- Left landing leg and skid of a 47 kg spraying drone.
- Datum: x outboard from the centre plane, y aft of the rotors' centre, z above ground.
- The upper ends stand upright in two cups, 25.25 mm in bore, at x 136.5: front cup y −282, z 347 to 382; rear cup y 165, z 264 to 299. Each cup has a closed top and an M4 cross bolt along x, at z 364 and 281.
- Ground contact at x 200, y −310 and at x 182, y 298. The aircraft must not rock on uneven tracks.
- A crossbar's clamp grips the rear leg at z 110, with one M4 bolt through the leg.
- Hard landing on one foot: 460 N up with 230 N sideways.
- Mud, spray mix, daily hosing.
- 500 a year.

Two cups and two feet suggest one continuous tube: down from the front cup, along the ground and up to the rear one, with no welds to crack. I take 25 × 1.5 mm 6061, bent at a radius of 50 mm before it is aged to T6, because at two diameters the hard tube could crack.

Between the feet the skid arches up to about 105 mm. A straight skid would rock on any stone under its middle; this one touches only at its two lowest bends.

Landing on the front foot is the worst case. Counted on that leg alone, 460 N at 64 mm and 230 N at 347 mm add up to 109 N·m at the cup's mouth. The tube's section modulus is 614 mm³, so it sees about 180 MPa, below the yield of 240.

The ends bear on the closed tops of the cups, so the M4 bolts only retain the tube. Their 4.5 mm holes lie inside the cups, above the highest bending. Powder coating keeps the mud off the metal outside. Inside, spray mix and wash water seep in round the bolts and run to the two foot bends; without a drain they would stay there and corrode the tube unseen. So each foot bend has a 5 mm drain hole, low on the inboard side. Right under the tube it would stand on the ground and fill with mud; turned 30° inboard, it clears flat ground by 0.6 mm and leaves only 0.5 mm of water in the bend. A foot that sinks 3 mm into mud still buries its hole, so the daily hosing must rinse both holes clear.

CAD program (CadQuery, mm):

```python
"""Left hoop. Outboard is toward -x here; y and z are as in the brief."""

import math
import cadquery as cq

LEG_D = 25
LEG_WALL = 1.5
LEG_BEND = 50
LEG_X = 136.5
CROSSBAR_Z = 110
SOCKETS = [(-282, 385), (165, 302)]  # y, and z of the cup's top
SOCKET_BOLT = -21
FRONT_FOOT, SKID_ARCH, REAR_FOOT = (200, -310), [(182, -175, 105), (180, 45, 105)], (182, 298)  # (x, y) where the feet touch; the rear ones stay behind the weight while the front arms are folded
FOOT_DRAIN, DRAIN_TILT = 5, 30  # diameter, and degrees inboard from straight down, beside the ground contact


def sin(degrees):
    return math.sin(math.radians(degrees))


def tan(degrees):
    return math.tan(math.radians(degrees))


def rod(d, a, b):
    """A cylinder from a to b."""
    return cq.Workplane(cq.Plane(origin=a, normal=b - a)).circle(d / 2).extrude((b - a).Length)


def bend_of(a, b, c, radius):
    """Start, middle and end of the bend at corner b."""
    u, v = (a - b).normalized(), (c - b).normalized()
    half, inward = math.degrees(u.getAngle(v)) / 2, (u + v).normalized()
    centre = b + inward * (radius / sin(half))
    return b + u * (radius / tan(half)), centre - inward * radius, b + v * (radius / tan(half))


def turned(v, normal, angle):
    """A vector turned about a normal square to it; the angle is in radians."""
    return v * math.cos(angle) + normal.cross(v) * math.sin(angle)


def foot_corner(a, low, c):
    """Where the straights from a and c meet, if low is the lowest point of the bend between them."""
    normal = (a - low).cross(c - low).normalized()
    centre = low + (cq.Vector(0, 0, 1) - normal * normal.z).normalized() * LEG_BEND
    u, v = (turned(centre - end, normal, way * math.asin(LEG_BEND / (centre - end).Length)) for end, way in ((a, 1), (c, -1)))
    return a + u * ((c - a).cross(v).dot(normal) / u.cross(v).dot(normal))


def hoop_corners(side):
    """The centre line's corners, from the front socket to the rear one; both feet touch the floor."""
    (front_y, front_z), (rear_y, rear_z) = SOCKETS
    corners = [cq.Vector(side * x, y, z) for x, y, z in [(LEG_X, front_y, front_z - 3), (LEG_X, front_y, front_z - 58), (*FRONT_FOOT, LEG_D / 2), *SKID_ARCH, (*REAR_FOOT, LEG_D / 2), (LEG_X, rear_y, rear_z - 62), (LEG_X, rear_y, rear_z - 3)]]
    for k in (2, 5):
        corners[k] = foot_corner(*corners[k - 1:k + 2])
    return corners


def bent_tube(corners, radius, d, wall):
    path = []
    here = corners[0]
    for trio in zip(corners, corners[1:], corners[2:]):
        start, middle, end = bend_of(*trio, radius)
        path.append(cq.Edge.makeLine(here, start))
        path.append(cq.Edge.makeThreePointArc(start, middle, end))
        here = end
    path.append(cq.Edge.makeLine(here, corners[-1]))
    return (
        cq.Workplane(cq.Plane(origin=corners[0], normal=corners[1] - corners[0]))
        .circle(d / 2)
        .circle(d / 2 - wall)
        .sweep(cq.Wire.assembleEdges(path))
    )


def tee_plane(side):
    """On the rear leg: x toward the other leg, z through the tee's bolts."""
    foot, knee = hoop_corners(side)[5:7]
    up = (knee - foot).normalized()
    normal = cq.Vector(1, 0, 0).cross(up).normalized()
    return cq.Plane(origin=foot + up * ((CROSSBAR_Z - foot.z) / up.z), xDir=up.cross(normal) * -side, normal=normal)


def hoop_holes(side):
    """(point on the centre line, direction)"""
    tee = tee_plane(side)
    return [*((cq.Vector(side * LEG_X, y, z + SOCKET_BOLT), cq.Vector(1, 0, 0)) for y, z in SOCKETS), (tee.origin, tee.zDir)]


side = -1

hoop = bent_tube(hoop_corners(side), LEG_BEND, LEG_D, LEG_WALL)
for at, way in hoop_holes(side):
    hoop = hoop.cut(rod(4.5, at - way * 15, at + way * 15))
for x, y in (FRONT_FOOT, REAR_FOOT):  # drains, through the lower wall only
    foot = cq.Vector(side * x, y, LEG_D / 2)
    hoop = hoop.cut(rod(FOOT_DRAIN, foot, foot + cq.Vector(-side * tan(DRAIN_TILT), 0, -1) * 15))

result = hoop
```
